- A long, thin shaft that takes a motor's torque through a robot's forearm to its wrist, inside another turning shaft with a 17.5 mm bore.
- Datum: the front face of its tail bearing, which is 10 x 22 x 6 and lies behind the datum.
- A gear with a 12 mm bore sits from 1 to 17 mm.
- Four thin bearings with 12 mm bores start at 17, 213, 576 and 771 mm. The middle two are slid in 200 mm from the ends.
- A bevel gear with a 12 mm bore follows from 776 mm; its cone's tip is at 803 mm, and the shaft must end before 795.
- Torque 11 N m at peak, about 4,200 rpm.
- 300 a year.

Whirl is the first check. The longest span between bearing middles is 363 mm. A 12 mm steel shaft whirls there at about 11,000 rpm, well over twice its speed.

Torque is mild: 11 N m gives 32 MPa in the full section, and about 65 MPa on the 9.5 mm left beside a keyway. The shaft twists 3 degrees between its gears at that peak.

It is turned from 13 mm 42CrMo4 bar, 796 mm long, with a little left for grinding. The tail steps down to 10 mm, and the step locates its bearing. Two keyways, 14 and 10 mm long and 2.5 mm deep, drive the gears.

The bearings' inner rings must sit tight, yet travel up to 200 mm to their places. So only short lands are ground to 12.005 mm. Between them the shaft is ground to 11.97 mm. Once past the land at the shaft's end, the rings slide freely until they reach their seats.

CAD program (build123d, mm):

```python
"""Centre shaft, along z towards the wrist. The datum, the front face of the tail bearing, is at z = 222."""

import math
from collections import namedtuple
from itertools import pairwise
from build123d import *

Bevel = namedtuple("Bevel", "module teeth width bore key hub back nose")
Bearing = namedtuple("Bearing", "bore d width")
Key = namedtuple("Key", "width length sunk")  # DIN 6885, square
X = Vector(1, 0, 0)
Z = Vector(0, 0, 1)


def polar(radius, angle):
    return radius * math.cos(math.radians(angle)), radius * math.sin(math.radians(angle))


def k5(bearing):
    """The middle of k5, for an inner ring that turns under its load."""
    return bearing.bore + 0.005


FOREARM_LENGTH = 1025
KEY_4 = Key(4, 10, 2.5)
TWIST_KEY = Key(4, 14, 2.5)
B6801 = Bearing(12, 21, 5)
B6701 = Bearing(12, 18, 4)
B6900 = Bearing(10, 22, 6)
SLIDING_PLAY = 0.03
CASE_FLOOR = 218
TWIST_GEAR_X = CASE_FLOOR + 6
BEND_GEAR_X = CASE_FLOOR + 26
CENTRE_TAIL_X = TWIST_GEAR_X - 2
SMALL_BEVEL = Bevel(1.5, 22, 7, 12, KEY_4, 20, 27, (14.5, 1))
HOLLOW_REAR = BEND_GEAR_X - 5
HOLLOW_FRONT = FOREARM_LENGTH - SMALL_BEVEL.back
STEADY_DEPTH = 200
STEADIES_AT = (HOLLOW_REAR + STEADY_DEPTH - B6701.width, HOLLOW_FRONT - STEADY_DEPTH)
CENTRE_D, CENTRE_REAR, CENTRE_FRONT = k5(B6801), CENTRE_TAIL_X - B6900.width, FOREARM_LENGTH - 13
CENTRE_SHAFT = [(0, CENTRE_REAR), (k5(B6900) / 2, CENTRE_REAR, -0.5), (k5(B6900) / 2, CENTRE_TAIL_X), (CENTRE_D / 2, CENTRE_TAIL_X, -0.3), (CENTRE_D / 2, CENTRE_FRONT, -0.5), (0, CENTRE_FRONT)]
CENTRE_LANDS = [(CENTRE_TAIL_X, HOLLOW_REAR + B6801.width + 1), *[(x - 2, x + B6701.width + 2) for x in STEADIES_AT], (HOLLOW_FRONT - B6801.width - 1, CENTRE_FRONT)]
CENTRE_RELIEFS = [(B6801.bore - SLIDING_PLAY, a[1], b[0]) for a, b in pairwise(CENTRE_LANDS)]  # between the seats the rings slide along: d, from, to
CENTRE_KEYS = [(TWIST_KEY, B6801.bore, TWIST_GEAR_X + 7), (KEY_4, B6801.bore, FOREARM_LENGTH - 20)]


def outline(points):
    """A face through corners (x, y), (x, y, radius) or (x, y, -chamfer)."""
    spots, edges, runs = [Vector(*p[:2]) for p in points], [], []
    for k, (here, point) in enumerate(zip(spots, points)):
        size = point[2] if len(point) > 2 else 0
        back, on = (spots[k - 1] - here).normalized(), (spots[(k + 1) % len(spots)] - here).normalized()
        half = math.radians(back.get_angle(on)) / 2
        reach = size / math.tan(half) if size > 0 else -size
        runs.append((here + back * reach, here + (back + on).normalized() * (size / math.sin(half) - size) if size > 0 else None, here + on * reach))
    for (start, crown, end), following in zip(runs, runs[1:] + runs[:1]):
        if (end - start).length > 1e-6:
            edges.append(Edge.make_line(start, end) if crown is None else Edge.make_three_point_arc(start, crown, end))
        if (following[0] - end).length > 1e-6:
            edges.append(Edge.make_line(end, following[0]))
    face = Face(Wire(edges))
    return face if face.normal_at().Z > 0 else -face


def spin(profile, plane=Plane.XY, mode=Mode.ADD):
    """Revolves a profile about a plane's z."""
    revolve(Plane(plane.origin, x_dir=plane.x_dir, z_dir=-plane.y_dir) * outline(profile), Axis(plane.origin, plane.z_dir), mode=mode)


def sleeve(bore, d, start, end, edge=0):
    """The profile of a plain ring."""
    return [(bore / 2, start, -edge), (d / 2, start, -edge), (d / 2, end, -edge), (bore / 2, end, -edge)]


def hull(*circles):
    """The outline round circles (x, y, radius) that follow each other anticlockwise."""
    normals = []
    for (x0, y0, r0), (x1, y1, r1) in zip(circles, circles[1:] + circles[:1]):
        normals.append(math.degrees(math.atan2(y1 - y0, x1 - x0) - math.acos((r0 - r1) / math.hypot(x1 - x0, y1 - y0))))
    arcs = [[Vector(x, y) + Vector(*polar(r, start + (end - start) % 360 * f)) for f in (0, 0.5, 1)] for (x, y, r), start, end in zip(circles, normals[-1:] + normals, normals)]
    return Face(Wire([edge for arc, following in zip(arcs, arcs[1:] + arcs[:1]) for edge in (Edge.make_three_point_arc(*arc), Edge.make_line(arc[2], following[0]))]))


def key_plane(key, d, at):
    """The floor of the keyway on the +x side of a shaft along z."""
    return Plane((d / 2 - key.sunk, 0, at), x_dir=Z, z_dir=X)


def key_outline(key):
    return hull((-(key.length - key.width) / 2, 0, key.width / 2), ((key.length - key.width) / 2, 0, key.width / 2))


def shaft_key(key, d, at, mode=Mode.SUBTRACT):
    """Cuts a shaft's keyway, or adds the key that a bought shaft comes with."""
    extrude(key_plane(key, d, at) * key_outline(key), key.width, dir=X, mode=mode)


with BuildPart() as shaft:
    spin(CENTRE_SHAFT)
    for d, start, end in CENTRE_RELIEFS:
        spin(sleeve(d, CENTRE_D + 2, start, end), mode=Mode.SUBTRACT)
    for key, d, at in CENTRE_KEYS:
        shaft_key(key, d, at)

result = shaft.part
```
